A servo motor's stator core is a stack 24.85 mm long. This sheet makes up all of it but three special sheets at each end. Centre everything on the shaft's axis.

- Frame: 36 mm bore, into which the stack is bonded; a keyway 1.5 mm wide and 0.25 mm deep sets its angle
- Rotor: ten poles, 24 mm across, with at least 0.4 mm of running gap; up to 6,700 rpm, so the field alternates at 558 Hz
- Winding: twelve teeth, each with 58 turns of wire 0.32 mm thick over its enamel, in slots lined with 0.1 mm film. The wire must fill at least 70% of the lined slot, to limit heat
- The sheets must hold together as one stack while it is wound
- Little cogging
- 65 in each motor: 6.5 million a year

At 558 Hz thick sheet would lose too much to eddy currents, so I take 0.35 mm M270-35A, stamped in a progressive die.

A fill of 70% can't be wound through a narrow slot mouth. The sheet is therefore slit into twelve segments that hang together at the rim, and the stack opens flat for winding. Each web is 0.4 mm thick, with a relief slot 1.2 mm long inside it, 0.8 mm of that straight. Opening a joint by 30° strains the web's edge by about 0.52 × 0.2 / 0.8 = 13%, which is still to be tested. One joint is cut right through and has a notch for the closing weld.

Teeth are 2.8 mm wide. Each coil side gets 6.4 mm², and 58 wires fill 73% of it. The 25 mm bore leaves a 0.5 mm gap. Two-step notches in the tooth tips work against cogging.

The rim is 35.96 mm across, which leaves 0.02 mm a side for adhesive. Eleven teeth have a groove behind them for jig bars and welds; the twelfth has the key. With a plain key that segment would get no weld, and only its webs would hold its sheets while the stack is wound. The key therefore has a notch 0.6 mm wide and 0.4 mm deep down its middle for a sunk weld, which leaves 0.4 mm of key on each side. I ask the designer of the special sheets for the same notch, so that the bead runs the whole length of the stack.

The model, in FreeCAD:

```python
"""Stator sheet."""

import math
import FreeCAD as App
import Part
from FreeCAD import Vector

PLAY = 0.1
STATOR_D = 36
KEY_W, KEY_H = 1.5, 0.25  # the frame's keyway, which clocks the stator
KEY_NOTCH = (0.4, 0.6)  # depth and width; the weld of the key's segment lies sunk in it
TEETH = 12
SHEET_T = 0.35
BORE_D = 25
BOND = 0.04
TOOTH_W, SLOT_TOP, SLOT_FLOOR, SLOT_MOUTH, MOUTH_R, SLOT_R = 2.8, 13.15, 15.9, 1.6, 13.05, 0.2
TIP_NOTCHES = ((1.6, 0.1), (0.8, 0.2))  # width and depth of the two steps against cogging
HINGE_SLOT_L, HINGE_SLOT_W, HINGE_WEB = 1.2, 0.4, 0.4  # the web bends over the length of its relief slot
JOINT_GAP, SEAM_ANGLE, SEAM_NOTCH = 0.02, 195, 0.8
HINGE_R = (STATOR_D - BOND - HINGE_SLOT_W) / 2 - HINGE_WEB
BACK_GROOVE = (0.4, 1.2)  # depth and width; the bars of the stacking jig and of the winder hold eleven of the segments here
HALF_PITCH = 180 / TEETH


def polar(radius, angle):
    return (radius * math.cos(math.radians(angle)), radius * math.sin(math.radians(angle)))


def lean(height, angle):
    """How far a face that leans by angle moves over height."""
    return height * math.tan(math.radians(angle))


TOOTH_ANGLES = [k * 360 / TEETH for k in range(TEETH)]
SLOT_ANGLES = [a + HALF_PITCH for a in TOOTH_ANGLES]
HINGE_ANGLES = [a for a in SLOT_ANGLES if a != SEAM_ANGLE]


def bar(start, end, width):
    """A bar as thick as the sheet, lying along x from start to end."""
    return Part.makeBox(end - start, width, SHEET_T, Vector(start, -width / 2, 0))


def around(shape, angles):
    """Copies of a shape, turned about the stator's axis."""
    return [shape.rotated(Vector(0, 0, 0), Vector(0, 0, 1), a) for a in angles]


def beside_tooth(radius, aside):
    """A point of the slot beside the tooth on x: along the slot's middle, and from it toward the tooth."""
    (a, b), (c, d) = polar(radius, HALF_PITCH), polar(aside, HALF_PITCH - 90)
    return (a + c, b + d)


def slot_corners():
    """Half a slot beside the tooth on x, from the side of its mouth round to the yoke's joint."""
    flank = TOOTH_W / 2
    return [beside_tooth(MOUTH_R, SLOT_MOUTH / 2), (SLOT_TOP, flank), (SLOT_FLOOR, flank), (SLOT_FLOOR, lean(SLOT_FLOOR, HALF_PITCH))]


def rounded(before, corner, after):
    """Start, middle and end of the arc that rounds a corner of the slot."""
    u, v = (before - corner).normalize(), (after - corner).normalize()
    half_angle = u.getAngle(v) / 2
    length = SLOT_R / math.tan(half_angle)
    inward = (u + v).normalize()
    return corner + u * length, corner + inward * (SLOT_R / math.sin(half_angle) - SLOT_R), corner + v * length


def sheet_rim():
    """A groove behind each tooth but one, which has the key with its weld notch."""
    rim = (STATOR_D - BOND) / 2
    key_top = STATOR_D / 2 + KEY_H - PLAY
    groove = bar(rim - BACK_GROOVE[0], rim + BACK_GROOVE[0], BACK_GROOVE[1])
    outline = Part.makeCylinder(rim, SHEET_T).cut(around(groove, TOOTH_ANGLES[1:]))
    outline = outline.fuse(bar(0, key_top, KEY_W - PLAY)).removeSplitter()
    return outline.cut(bar(key_top - KEY_NOTCH[0], key_top + KEY_NOTCH[0], KEY_NOTCH[1]))


def sheet_bore():
    notches = []
    for width, depth in TIP_NOTCHES:
        notches += around(bar(BORE_D / 2 - depth, BORE_D / 2 + depth, width), TOOTH_ANGLES)
    return Part.makeCylinder(BORE_D / 2, SHEET_T).multiFuse(notches).removeSplitter()


def sheet_slot():
    """One slot with its mouth, lying along x."""
    turn = App.Rotation(Vector(0, 0, 1), -HALF_PITCH)
    mouth, tip, floor, middle = [turn.multVec(Vector(x, y, 0)) for x, y in slot_corners()]
    middle.y = 0
    start = Vector(MOUTH_R - 1, -SLOT_MOUTH / 2, 0)
    corners = [start, mouth, tip, floor, middle]
    corners += [Vector(p.x, -p.y, 0) for p in (floor, tip, mouth, start)]

    edges = []
    last = start
    for i in range(1, len(corners)):
        if i in (2, 3, 5, 6):  # the tips and the floor's corners are round
            a, b, c = rounded(corners[i - 1], corners[i], corners[i + 1])
            edges += [Part.LineSegment(last, a).toShape(), Part.Arc(a, b, c).toShape()]
            last = c
        else:
            edges.append(Part.LineSegment(last, corners[i]).toShape())
            last = corners[i]
    edges.append(Part.LineSegment(last, start).toShape())
    return Part.Face(Part.Wire(edges)).extrude(Vector(0, 0, SHEET_T))


def hinge_slot():
    """The relief slot of a hinge, lying across x."""
    r, y = HINGE_SLOT_W / 2, (HINGE_SLOT_L - HINGE_SLOT_W) / 2
    a, b = Vector(HINGE_R + r, -y, 0), Vector(HINGE_R + r, y, 0)
    c, d = Vector(HINGE_R - r, y, 0), Vector(HINGE_R - r, -y, 0)
    outline = Part.Wire([
        Part.LineSegment(a, b).toShape(),
        Part.Arc(b, Vector(HINGE_R, y + r, 0), c).toShape(),
        Part.LineSegment(c, d).toShape(),
        Part.Arc(d, Vector(HINGE_R, -y - r, 0), a).toShape(),
    ])
    return Part.Face(outline).extrude(Vector(0, 0, SHEET_T))


sheet = sheet_rim().cut(sheet_bore())
sheet = sheet.cut(around(sheet_slot(), SLOT_ANGLES))

# the joints between the segments start in the slots and end in the hinges
sheet = sheet.cut(around(bar(SLOT_TOP, HINGE_R, JOINT_GAP), HINGE_ANGLES))
sheet = sheet.cut(around(hinge_slot(), HINGE_ANGLES))

# the seam is open right through the rim
seam_notch = Part.makeCylinder(SEAM_NOTCH / 2, SHEET_T, Vector(STATOR_D / 2, 0, 0))
sheet = sheet.cut(around(seam_notch, [SEAM_ANGLE]))
sheet = sheet.cut(around(bar(SLOT_TOP, STATOR_D, JOINT_GAP), [SEAM_ANGLE]))

result = sheet.removeSplitter()
Part.show(result)
```
